Under the nose of a robot vacuum, a swivelling fork carries a free roller that supports the front of the machine. Design the roller.
- Axle: smooth steel, 2 mm, fixed in the fork with its centre 8 mm above the floor.
- Fork: cheeks 12.5 mm apart at the narrowest place beside the roller.
- Load: 18 N at worst, when the whole robot bears on it.
- Speed: 0.25 m/s, an hour a day for three years, without oil.
- The robot often turns on the spot, and the fork then swings round under load on hard floors, which mustn't be marked.
- Grit, hair and some damp.
- 100,000 a year.

The axle's height fixes the radius at 8 mm. At 0.25 m/s the roller turns at 0.25 / 0.008 = 31 rad/s, about 300 rpm, so the bore slides on the axle at only 0.03 m/s. Over the full 12 mm width the pressure is 18 / (2 x 12) = 0.75 MPa. PA6 runs dry on steel at such values, so the roller needs no bush, just a 2.1 mm bore.

The tread is crowned: it drops 1.4 mm from the middle to each edge. On a hard floor the roller then stands on a narrow band and scrubs less when the fork swings round. The crown also lets the mould part in the middle plane and release both halves without added draft. The gate sits on that line too, so it must be trimmed clean.

A width of 12 mm leaves 0.25 mm to each cheek. A groove 5 mm deep in each side leaves a web 2 mm thick, and only a hub ring and the rim to rub there.

The model, in FreeCAD:

```python
"""Caster roller, centred on the origin. The axle runs along z here, and lies level in the robot, 8 mm above the floor."""

import math

import FreeCAD as App
import Part
from FreeCAD import Vector

SIDES = (-1, 1)
DRAFT = 0.6
ROLLER_R = 8
ROLLER_W = 12


def drafted(outer, inner, z0, z1, draft=DRAFT):
    """The ring has its size at z0 and narrows by the draft toward z1."""
    height = abs(z1 - z0)
    inset = height * math.tan(math.radians(draft))
    base = Vector(0, 0, z0)
    direction = Vector(0, 0, z1 - z0)
    outside = Part.makeCone(outer, outer - inset, height, base, direction)
    inside = Part.makeCone(inner, inner + inset, height, base, direction)
    return outside.cut(inside)


half = ROLLER_W / 2
arc = Part.Arc(
    Vector(ROLLER_R - 1.4, 0, -half),
    Vector(ROLLER_R, 0, 0),
    Vector(ROLLER_R - 1.4, 0, half),
).toShape()
lines = Part.makePolygon([
    Vector(ROLLER_R - 1.4, 0, half),
    Vector(1.05, 0, half),
    Vector(1.05, 0, -half),
    Vector(ROLLER_R - 1.4, 0, -half),
])
profile = Part.Face(Part.Wire([arc] + lines.Edges))
roller = profile.revolve(Vector(0, 0, 0), Vector(0, 0, 1), 360)
for s in SIDES:
    roller = roller.cut(drafted(5.3, 2.6, s * half, s))

result = roller
Part.show(result)
```
